Helium at 8 Torr flows to a live RF electrode through a PFA tube, 4 outside and 2.5 inside, and could break down into a discharge where the tube leaves the electrode's metal fitting. An insert in the tube's bore has to prevent that and still leave the gas at least the area of a 1.5 hole, 1.77 mm². Measured down from the tube's top end, the live fitting surrounds the first 16, and from 4 to 22 an earthed hole of 70, its centre 12 to one side, surrounds the tube; the insert must stay in place without blocking the flow, and 30 a year are needed.

What stops a discharge is lack of room: electrons must hit a wall before they can multiply. The insert therefore fills the bore and leaves only four flutes, 1 wide and 0.5 deep. Across their depth, pressure times gap is 8 Torr x 0.05 cm = 0.4 Torr cm, far below the 4 or so at which helium breaks down most easily.

Together the flutes open 4 x 0.467 = 1.87 mm², just over the area asked for.

It is 50 long, so it starts inside the live fitting and ends 28 beyond the earthed hole. The strongest field lies within that stretch.

Alumina insulates and stays unharmed if a spark does occur. The section is the same from end to end, so the pin is extruded with its flutes and fired to size.

At 2.58 across it is 0.08 larger than the bore. Warmed to 150 °C, the tube grows by about 2%, which opens its bore by only 0.05. It is soft by then, so it is pushed over the pin against the remaining 0.03, and shrinks tight as it cools.

The model, in OpenSCAD:

```openscad
// Line arrestor. Fills the helium tube where it leaves the live fitting, and the RF field is strongest

$fn = 96;

HELIUM_BORE = 2.5;
FLUTE_W = 1;
FLUTE_H = 0.5;
LINE_ARRESTOR = [HELIUM_BORE + 0.08, 50];  // diameter, length

// Helium passes in flutes that are too narrow for it to strike.
module fluted_pin(d, length) {
    linear_extrude(length)
        difference() {
            circle(d = d);
            for (a = [0 : 90 : 270])
                rotate(a)
                    translate([d / 2, 0])
                        square([2 * FLUTE_H, FLUTE_W], center = true);
        }
}

fluted_pin(LINE_ARRESTOR[0], LINE_ARRESTOR[1]);
```
